We need a lid for the service opening in the deck of a demolition robot. Under it are the oil filler and the return filter, so it comes off at every oil service.

Taking the middle of the opening as datum, the opening is 180 mm along the machine and 210 mm across, with corners of 25 mm radius. The deck is 10 mm steel plate, flat all round, with four tapped M8 holes at 103 mm along and 110 mm across, to both sides.

Rubble falls on it and people step on it; reckon with 1 kN in the middle. It lives outdoors. The deck is free for 50 mm beyond the opening along the machine, but only 20 mm across, as the control box is set down there. Fifty a year.

A person's foot is the load that sets the thickness. Taken as a strip 210 mm wide over the 180 mm span, 1 kN gives 45 Nm, and 4 mm plate then sees 80 MPa. S235 stands that well, so there is no need for ribs or a folded edge.

That leaves a flat plate, laser-cut with its holes in one go. At 230 x 246 mm it laps the opening by 25 mm at two edges and 18 at the others, and leaves 12 to 13 mm from the hole centres to the edge. The holes are 9 mm, for M8 with play. Corners are rounded to 10 mm so that they don't catch hands or hoses. It lies metal to metal on the deck: it keeps rubble out, but it isn't a water seal.

CAD program (CadQuery, mm):

```python
"""Service cover."""

import cadquery as cq

CLEARANCE = {3: 3.4, 4: 4.5, 5: 5.5, 6: 6.6, 8: 9, 10: 11, 12: 13.5, 16: 17.5, 18: 20}
SERVICE_COVER = (230, 246, 4)
SERVICE_SCREWS = [(x, y) for x in (-103, 103) for y in (-110, 110)]

cover = (
    cq.Workplane("XY")
    .box(*SERVICE_COVER, centered=(True, True, False))
    .edges("|Z")
    .fillet(10)
    .faces(">Z")
    .workplane(origin=(0, 0, 0))
    .pushPoints(SERVICE_SCREWS)
    .hole(CLEARANCE[8])
)

result = cover
```
